An air valve has to ride on one of a delta robot's forearm rods, close to the gripper it feeds. We need a holder for it, 20 a year.

The rod's axis is the datum. The rod is a carbon fibre tube 12 mm in diameter, and it must not be drilled. Its ends are 22 mm wide and are bonded on late, so the holder can be slid on before them. The valve is 15 mm thick, 28 mm wide across the rod and 50 mm long in its main body. It is fixed by two M3 x 25 screws through its thickness, 7 mm either side of the rod's axis. With its fittings it weighs about 0.1 kg.

The rod is thrown about at up to 10 g, so the valve pulls with some 10 N in any direction. Its place along the rod must be adjustable. A second rod runs parallel, 100 mm away. Dry room.

A slit clamp grips the tube without a hole in it, and one screw frees it for adjustment. I mill it from 6061, since threads and a springy back are needed in one small piece.

The bore is reamed to 12 mm. A slit of 1.5 mm runs from the ears through the bore and on to 13 mm behind the axis, where 5 mm of metal is left as a hinge, so both halves can close on the rod. An M3 screw, 11 mm from the axis, pulls the ears together.

On the other side a flat 22 mm wide lies 18 mm from the axis and takes the valve. Its two M3 threads are 11 mm deep, for the 10 mm of screw that the valve leaves, and they stay clear of the bore.

The valve's middle is then 25.5 mm off the axis. 10 N there twists the clamp with 0.26 N m, or 43 N of friction at the bore, a small part of what the screw gives. The clamp is only 12 mm long, to save mass.

The model, in FreeCAD:

```python
"""Valve clamp."""

import FreeCAD as App
import Part
from FreeCAD import Vector

ROD_D = 12
VALVE_SCREW_Y = 7
SADDLE_X, SADDLE_W, SADDLE_T, EAR_X, EAR_W, EAR_SCREW_X, SLIT, SLIT_END = -18, 22, 12, 15, 12, 11, 1.5, -13
CLEAR = {3: 3.4, 4: 4.5, 5: 5.5, 6: 6.6, 8: 9, 10: 11, 12: 13.5}  # clearance holes
PITCH = {3: 0.5, 4: 0.7, 5: 0.8, 6: 1, 8: 1.25, 10: 1.5, 12: 1.75, 16: 2}
DOWN = Vector(0, 0, -1)


def drilled(d, depth, mouths, tip=0.18):
    """Blind holes with the drill's point, as a solid to subtract; each goes against the z of its mouth."""
    hole = Part.makeCylinder(d / 2, depth, Vector(0, 0, 0), DOWN)
    hole = hole.fuse(Part.makeCone(d / 2, 0, tip * d, Vector(0, 0, -depth), DOWN)).removeSplitter()
    return [hole.transformed(m.toMatrix()) for m in mouths]


def tapped(d, depth, mouths):
    """Blind threads of that depth, with three pitches of core hole beyond them."""
    hole = Part.makeCylinder(d / 2, depth, Vector(0, 0, 0), DOWN)
    hole = hole.multiFuse(drilled(core(d), depth + 3 * PITCH[d], [App.Placement()])).removeSplitter()
    return [hole.transformed(m.toMatrix()) for m in mouths]


def core(d):
    return round(d - PITCH[d] + 0.01, 1)


def saddle_outline(z):
    points = [(SADDLE_X, -SADDLE_W / 2), (0, -SADDLE_W / 2), (ROD_D / 2 + 1, -EAR_W / 2), (EAR_X, -EAR_W / 2), (EAR_X, EAR_W / 2), (ROD_D / 2 + 1, EAR_W / 2), (0, SADDLE_W / 2), (SADDLE_X, SADDLE_W / 2)]
    return Part.Face(Part.makePolygon([Vector(x, y, z) for x, y in points + points[:1]]))


SADDLE_THREAD = 11

clamp = saddle_outline(-SADDLE_T / 2).extrude(Vector(0, 0, SADDLE_T))
corners = [e for e in clamp.Edges if abs(e.CenterOfMass.x - (ROD_D / 2 + 1)) < 1e-4 and abs(e.CenterOfMass.z) < 1e-4]
clamp = clamp.makeFillet(3.5, corners)

clamp = clamp.cut(Part.makeCylinder(ROD_D / 2, SADDLE_T + 2, Vector(0, 0, -SADDLE_T / 2 - 1)))

# the slit runs on behind the bore, so that the halves can close
clamp = clamp.cut(Part.makeBox(EAR_X - SLIT_END + 1, SLIT, SADDLE_T + 2, Vector(SLIT_END, -SLIT / 2, -SADDLE_T / 2 - 1)))

ear_screw = Vector(EAR_SCREW_X, 0, 0)
clamp = clamp.cut(Part.makeCylinder(CLEAR[3] / 2, EAR_W, ear_screw, Vector(0, 1, 0)))
clamp = clamp.cut(Part.makeCylinder(3 / 2, EAR_W, ear_screw, Vector(0, -1, 0)))

outward = App.Rotation(Vector(0, 0, 1), Vector(-1, 0, 0))
for hole in tapped(3, SADDLE_THREAD, [App.Placement(Vector(SADDLE_X, s * VALVE_SCREW_Y, 0), outward) for s in (-1, 1)]):
    clamp = clamp.cut(hole)

result = clamp.removeSplitter()
Part.show(result)
```
